On a rotary planter, this lid closes the outer arm's gear case and also turns it. The datum is the drive axis, where a hardened hexagon of 17 mm across flats and 5 mm length enters. It passes up to 27 N m when a beak jams at mid-stroke, and less, in both directions, at every stroke. A 10 mm gear journal runs in the lid 70 mm along the arm. The aluminium case's rim follows radii of 30 mm about the first axis and 44 mm about the second, with M4 threads at (−24, 0) and (84, ±35.5) mm. Another arm sweeps past 6 mm from the case's joint face. Grease stays in, mud stays out; 600 a year.

Driving the arm through the lid makes the hexagon the critical spot. With pressure rising toward its corners, 27 N m presses a 5 mm thick bore with about 112 MPa. Aluminium would bear that once, but the load reverses at each stroke and would work the bore loose, so the lid is S355 steel, zinc-plated.

Five millimetres use the hexagon's whole length and leave 1 mm to the passing arm. No screw head may stand proud there, so the three M4 screws are countersunk.

The blank is laser-cut to the case's outline. The hexagon is then broached with 0.03 mm of play, and the journal's hole is milled from the joint face, 10.1 mm wide and 4 mm deep, with a flat floor: a drill's point, 3 mm long at this width, would break through. The journal runs directly in the steel, in the case's grease, so there is no bush to fit.

The journal's hole is blind, and its 1 mm floor keeps grease in and mud out. A hole right through would open the outer face to both, with 0.1 mm of play round the journal and no seal.

The gear's designer is asked to make the journal 1 mm shorter, 4 mm instead of 5. At 5 mm it reaches 4.8 mm past the joint face and would hold the lid 0.8 mm off the case; at 4 mm it reaches 3.8 mm and clears the floor by 0.2 mm.

The model, in OpenSCAD:

```openscad
// Second lid.

$fn = 192;

HEX_PLAY = 0.03;  // of a broached hexagon on its shaft
SECOND_ARM = 70;
SECOND_SCREWS = [[-24, 0], [84, 35.5], [84, -35.5]];
SLEEVE_HEX = 17;  // across flats
LID = 5;  // thickness
eps = 0.01;


// A lever's outline: two circles [x, y, r], joined by their tangents.
module lobes(a, b) {
    hull()
        for (c = [a, b])
            translate([c[0], c[1]]) circle(r = c[2]);
}

module hexagon(af, length, z = 0) {
    translate([0, 0, z])
        cylinder(r = af / 2 / cos(30), h = length, $fn = 6);
}

// A through hole with a 90 degree countersink, its mouth at z.
module countersunk(z, d = 4) {
    hole_r = (d + 0.5) / 2;
    sink_r = 1.125 * d;
    translate([0, 0, -eps])
        cylinder(r = hole_r, h = z + 2 * eps);
    translate([0, 0, z - (sink_r - hole_r)])
        cylinder(r1 = hole_r, r2 = sink_r + eps, h = sink_r - hole_r + eps);
}

module second_outline() {
    lobes([0, 0, 30], [SECOND_ARM, 0, 44]);
}

module second_lid() {
    difference() {
        linear_extrude(height = LID) second_outline();

        // the journal's hole is blind: its floor keeps grease in and mud out
        translate([SECOND_ARM, 0, -eps])
            cylinder(d = 10.1, h = 4 + eps);

        hexagon(SLEEVE_HEX + HEX_PLAY, 100, -50);

        for (spot = SECOND_SCREWS)
            translate(spot) countersunk(LID);
    }
}

second_lid();
```
